At the tip of a robot's forearm stands an electronic pipette, which users change themselves. This part holds it upright and central. The datum is the forearm's top face, on the tool's axis; +x is the way the display looks.

- The forearm has a recess 26 mm wide and 3.3 mm deep with a 20 mm hole below it. M3 screws come from underneath at 18.3 mm radius, ±140° from +x. Its tip is 44 mm across.
- The pipette comes from above, probe first. Its stem is 19 mm in diameter for 14 mm below a 23 mm shoulder, and its waist is 30 mm in diameter from 50 to 60 mm above that shoulder. Above that it widens and must stay free.
- Load: 0.5 kg down, and 5 N sideways at the probe's tip, 194 mm below the shoulder.
- One hand tool at most for a change; splashes.
- 100 a year.

Two round seats far apart keep a long pipette upright, so the part begins as a turned cup in 6061, 43 mm across and 63 mm high. Turning keeps the pilot, the stem's seat and the waist's bore on one axis.

The 5 mm floor carries the shoulder, and a 19.05 mm seat centres the stem. The top 6 mm is a ring bored 30.1 mm for the waist. A side force of 5 N at the probe's tip then presses on the ring with about 5 × 194 / 55 = 18 N.

The front is milled away between floor and ring, which takes mass off the arm's tip. The ring is open at the front too, but only 22 mm wide. That leaves two hooks the 30 mm waist cannot pass. One M4 set screw from behind presses the waist against them, so a change needs one key. Two M3 threads in the rear wall hold the part down.

CAD program (build123d, mm):

```python
"""Cradle. Open toward +x; its floor centres the pipette's stem, and two hooks at the top its waist. Origin: on the tool's axis, at its face on the forearm."""

import math
from build123d import *

BOTTOM = (180, 0, 0)
LEFT = (0, -90, 0)
PITCH = {2: 0.4, 2.5: 0.45, 3: 0.5, 4: 0.7, 5: 0.8, 6: 1}  # ISO coarse threads
LEAD_IN = 0.4  # chamfer of seats and pilots
CRADLE_D, CRADLE_H, CRADLE_FLOOR, CRADLE_RING, CRADLE_MOUTH, CRADLE_WINDOW = 43, 63, 5, 6, 22, 4
CRADLE_PILOT = 26
CRADLE_PILOT_H = 3
CRADLE_SCREW_R = 18.3
CRADLE_SCREW_ANGLE = 140
STEM_SEAT = 19.05
PIPETTE_WAIST = 30


def on(side, points):
    """Places on one side of a piece, with z along that side's normal."""
    return Locations(*[Location(p, side) for p in points])


def ring(radius, count, z=0.0, start=0.0, x=0.0):
    return [(x + radius * math.cos(a), radius * math.sin(a), z) for a in (math.radians(start + 360 * k / count) for k in range(count))]


def polar(radius, angle, z=0.0):
    return ring(radius, 1, z, angle)[0]


def pair(pitch):
    return (-pitch / 2, pitch / 2)


def tapped(m, depth):
    """A blind thread, with the tap drill three pitches deeper."""
    CounterBoreHole((m - PITCH[m]) / 2, m / 2, depth, depth + 3 * PITCH[m])


def half_section(*points):
    """A sketch of (radius, z) corners, to revolve about z."""
    with BuildSketch(Plane.XZ) as section:
        with BuildLine():
            Polyline(*points, close=True)
        make_face()
    return section.sketch


CRADLE_SCREW_AT = [polar(CRADLE_SCREW_R, a) for a in pair(2 * CRADLE_SCREW_ANGLE)]

pilot, bore, c = CRADLE_PILOT / 2 - 0.02, PIPETTE_WAIST / 2 + 0.05, LEAD_IN
with BuildPart() as cradle:
    revolve(half_section((STEM_SEAT / 2, -CRADLE_PILOT_H), (pilot - c, -CRADLE_PILOT_H), (pilot, c - CRADLE_PILOT_H), (pilot, 0), (CRADLE_D / 2, 0), (CRADLE_D / 2, CRADLE_H),
                         (bore + c, CRADLE_H), (bore, CRADLE_H - c), (bore, CRADLE_FLOOR), (STEM_SEAT / 2 + c, CRADLE_FLOOR), (STEM_SEAT / 2, CRADLE_FLOOR - c)), axis=Axis.Z)
    with Locations((CRADLE_WINDOW, 0, CRADLE_FLOOR)):
        Box(CRADLE_D, CRADLE_D, CRADLE_H - CRADLE_FLOOR - CRADLE_RING, align=(Align.MIN, Align.CENTER, Align.MIN), mode=Mode.SUBTRACT)
        Box(CRADLE_D, CRADLE_MOUTH, CRADLE_H, align=(Align.MIN, Align.CENTER, Align.MIN), mode=Mode.SUBTRACT)
    with on(BOTTOM, CRADLE_SCREW_AT):
        tapped(3, 8.5)
    with on(LEFT, [(-CRADLE_D / 2, 0, CRADLE_H - CRADLE_RING)]):
        Hole(4 / 2, 8)

result = cradle.part
```
